The outside of a toy dog's driven wheel is closed by this cover, which also keeps the soft tyre from walking off its rim. Measured outward from the end face of the rim's hub, 6.8 mm across with a 1.75 mm hole, 7.2 mm deep, in its middle, the tyre's side face lies at 0.4 mm and reaches a radius of 25 mm, and the rim is an open drum of 42.6 mm inside diameter. The carton allows 25 mm of height. A child may pull at the cover with 90 N, on dry floors, and 200,000 are made a year.

The hole in the hub suits a 2.2 × 6.5 tapping screw, so the cover is held in its centre and can come off again if a tyre wears. It is ABS, moulded along the axis without slides.

A dome 2.2 mm thick rises to 12.8 mm and gives the paw its ball shape. Its edge, 24.7 mm in radius, lands on the tyre's side face and shuts the tyre in. A lip of 42 mm diameter reaches into the drum and guides the cover on with 0.6 mm of play. The screw then centres it more closely, with 0.3 mm of play in its 2.5 mm hole.

In the middle a tube comes down to 0.05 mm above the hub. The screw closes that gap, so the tube takes the clamping force and the dome isn't bent. The tube's floor is 1.6 mm thick, which leaves about 4.8 mm of thread in the hub. The well above it is 4.8 mm wide and 11 mm deep, so the screw's head lies far below the surface, out of reach of fingers.

CAD program (CadQuery, mm):

```python
"""Front cap: a dome with a well in its middle, for the screw that holds it on the rim. z runs outward from the rim's inner face, and the end face of the rim's hub lies at z = 22."""

import math
import cadquery as cq

WALL, RIB, DRAFT = 2.2, 1.4, 0.6
TALL_RIB = 1.2
SMALL = (2.2, 6.5, 4.2, 1.8, 1.75, 2.5, 4.4, 4.8)
RIM_R = 25
TYRE_Z = (6, 22.4)
DRUM_R = 21.3
CAP_TOP = 34.8
RIM_HUB_Z = 22
CAP_SEAT, CAP_PLAY = 1.6, 0.6  # under the screw in the middle of a front cap; on the diameter of a cap's lip

foot, rise = TYRE_Z[1], CAP_TOP - TYRE_Z[1] - 0.9
ball, lip = ((RIM_R - 0.3) ** 2 + rise**2) / (2 * rise), DRUM_R - CAP_PLAY / 2
centre = CAP_TOP - ball
hub_foot = RIM_HUB_Z + 0.05
seat = hub_foot + CAP_SEAT
hub_r, well_r, hole_r = SMALL[7] / 2 + TALL_RIB, SMALL[7] / 2, SMALL[5] / 2


def on_ball(radius, x):
    """The point of the dome's arc of this radius at x from the axis."""
    return x, centre + math.sqrt(radius**2 - x**2)


def drafted_to_ball(radius, x, z):
    """Where a wall that starts at (x, z) and widens upward by the draft meets the arc."""
    t = math.tan(math.radians(DRAFT))
    b = x + t * (centre - z)
    up = (math.sqrt(radius**2 * (1 + t**2) - b**2) - b * t) / (1 + t**2)
    return b + t * up, centre + up


well_top = drafted_to_ball(ball, well_r, seat)
hub_top = drafted_to_ball(ball - WALL, hub_r, hub_foot)

cap = (
    cq.Workplane("XZ")
    .moveTo(RIM_R - 0.3, foot + 0.9)
    .threePointArc(on_ball(ball, RIM_R / 2), well_top)
    # the well, its seat and the screw's hole
    .lineTo(well_r, seat)
    .lineTo(hole_r, seat)
    .lineTo(hole_r, hub_foot)
    .lineTo(hub_r, hub_foot)
    .lineTo(*hub_top)
    # the inside of the dome and the lip
    .threePointArc(on_ball(ball - WALL, lip / 2), on_ball(ball - WALL, lip - RIB))
    .lineTo(lip - RIB + 0.1, foot - 2.5)
    .lineTo(lip - 0.4, foot - 2.5)
    .lineTo(lip, foot - 2)
    .lineTo(lip, foot)
    .lineTo(RIM_R - 0.27, foot)
    .close()
    .revolve(360, (0, 0), (0, 1))
)

result = cap
```
